Three identical cross members, 600 a year, are welded between the two top rails of a sweeper's frame, whose facing sides are 940 mm apart and 30 mm high. Measured from the middle, each takes the roof's M6 screws 452 mm out on either side, driven upward into nuts in the roof's own rails, which lie on top. The front one also holds a sensor mast by two M6 screws in its front face, 28 mm out, and an electrics panel of about 16 kg by two in its rear face, 385 mm out; someone may press down on the mast with 500 N.

One drilled pattern for all three saves a second part number, so the two rear bows simply carry a few unused holes.

The mast load decides the section: 500 N × 940 mm / 4 = 118 N m in the middle. On a 30 × 30 × 3 mm box tube, of 2,447 mm³ with its round corners, that is 48 MPa, with about 1.1 mm of sag. S235 does, sawn to 940 mm and drilled in a jig.

The roof screws pass the top wall through 6.6 mm holes. Their heads sit inside the tube, so the bottom wall has 12 mm holes for a 10 mm head and its key. These holes are only 18 mm from the welded ends. If the rails held those quite stiffly, the mast load would bend the tube there with 500 N × 940 mm / 8 − 250 N × 18 mm = 54 N m; on the 1,660 mm³ that the holes leave, that is 33 MPa. The middle would then see only 24 MPa, so the holes would be the weaker spot, but still below the 48 MPa that freely turning ends give.

Tube walls of 3 mm are thin for M6 threads and can't be reached from behind. The mast and panel holes are therefore 9 mm, for blind rivet nuts.

CAD program (CadQuery, mm):

```python
"""Roof bow."""

import cadquery as cq

SIDES = (1, -1)
CLEAR = {3: 3.4, 4: 4.5, 5: 5.5, 6: 6.6, 8: 9, 10: 11}  # clearance holes, ISO 273 medium
RIVET_HOLE = {4: 6, 5: 7, 6: 9, 8: 11}
HALF = 500
TUBE = 30
TUBE_T = 3
ACCESS_D = 12
BOW_SCREW_X = 452
PANEL_SCREW_X = 385


def both(points):
    """Points on the right, then their mirror images."""
    return [(s * p[0], *p[1:]) for s in SIDES for p in points]


MAST_FOOT_X = 28


def box_tube(length, w, h, wall=TUBE_T):
    outer = cq.Workplane("XY").box(length, w, h).edges("|X").fillet(1.5 * wall)
    inner = cq.Workplane("XY").box(length, w - 2 * wall, h - 2 * wall).edges("|X").fillet(wall / 2)
    return outer.cut(inner)


bow = (
    box_tube(2 * (HALF - TUBE), TUBE, TUBE)
    .copyWorkplane(cq.Workplane("XY"))
    .pushPoints(both([(BOW_SCREW_X, 0)]))
    .circle(CLEAR[6] / 2)
    .cutBlind(TUBE)
    .copyWorkplane(cq.Workplane("XY"))
    .pushPoints(both([(BOW_SCREW_X, 0)]))
    .circle(ACCESS_D / 2)
    .cutBlind(-TUBE)
    .copyWorkplane(cq.Workplane("XZ"))
    .pushPoints(both([(MAST_FOOT_X, 0)]))
    .circle(RIVET_HOLE[6] / 2)
    .cutBlind(TUBE)
    .copyWorkplane(cq.Workplane("XZ"))
    .pushPoints(both([(PANEL_SCREW_X, 0)]))
    .circle(RIVET_HOLE[6] / 2)
    .cutBlind(-TUBE)
)

result = bow
```
